An aircraft's autopilot sits on a 3 mm deck that must lift out for service, and the deck's rear end needs a fixed support on the cross frame behind it. Taking the frame's front face and the centre line as datum, the deck is 48 mm wide, ends 3.5 mm ahead of the frame, and is held from above by two M3 screws, 9 mm ahead and 16 mm either side. The frame is 3 mm plywood and can be cut to suit. A radio below needs a free way up once the deck is gone; its rear end is 30 mm ahead of the frame. At a 14 g landing the support takes about 7 N. One goes into each of 300 aircraft a year.

With 7 N acting 9 mm from the frame, the moment is only 63 N mm, so 3 mm plywood is plenty. I laser-cut it from the same sheet thickness as the frame.

Two tabs, 16 mm wide and centred 22 mm out, pass through the frame and are bonded there. They set the height and carry the load, so the glue isn't left to hold a bare edge. The piece is 64 mm wide at the frame, which leaves a 2 mm shoulder outside each tab, and narrows to 52 mm in front.

It stands out 17 mm. That puts 8 mm of wood ahead of each screw's centre and leaves 13 mm free for the radio to come up. The screws need threads that can't be reached once the body is closed, so pronged M3 nuts are pressed into 4.2 mm holes from below.

The part in OpenSCAD (millimetres):

```openscad
// Deck ledge. The frame's front face lies at y = 500 and the centre line at x = 0; ahead is -y, and z = 0 is the underside.

$fn = 96;

PLY = 3;
TAB = 16;
RADIO_FRAME_Y = 500;
DECK_TAB_X = 22;
T_NUT_D = 4.2;
PILOT_DECK_SCREWS = [[16, 491], [-16, 491]];

module holes(points, d) {
    for (p = points)
        translate(p) circle(d = d);
}

// Starts a tray's outline in plan, with tabs through the frames at the ends named in tabs.
module deck(front, rear, half_front, half_rear, tabs, tab_x = DECK_TAB_X) {
    polygon([[half_front, front], [half_rear, rear], [-half_rear, rear], [-half_front, front]]);
    for (y = tabs, x = [tab_x, -tab_x])
        translate([x, y + PLY / 2]) square([TAB, PLY], center = true);
}

linear_extrude(PLY)
    difference() {
        deck(RADIO_FRAME_Y - 17, RADIO_FRAME_Y, 26, 32, [RADIO_FRAME_Y]);
        holes(PILOT_DECK_SCREWS, T_NUT_D);
    }
```
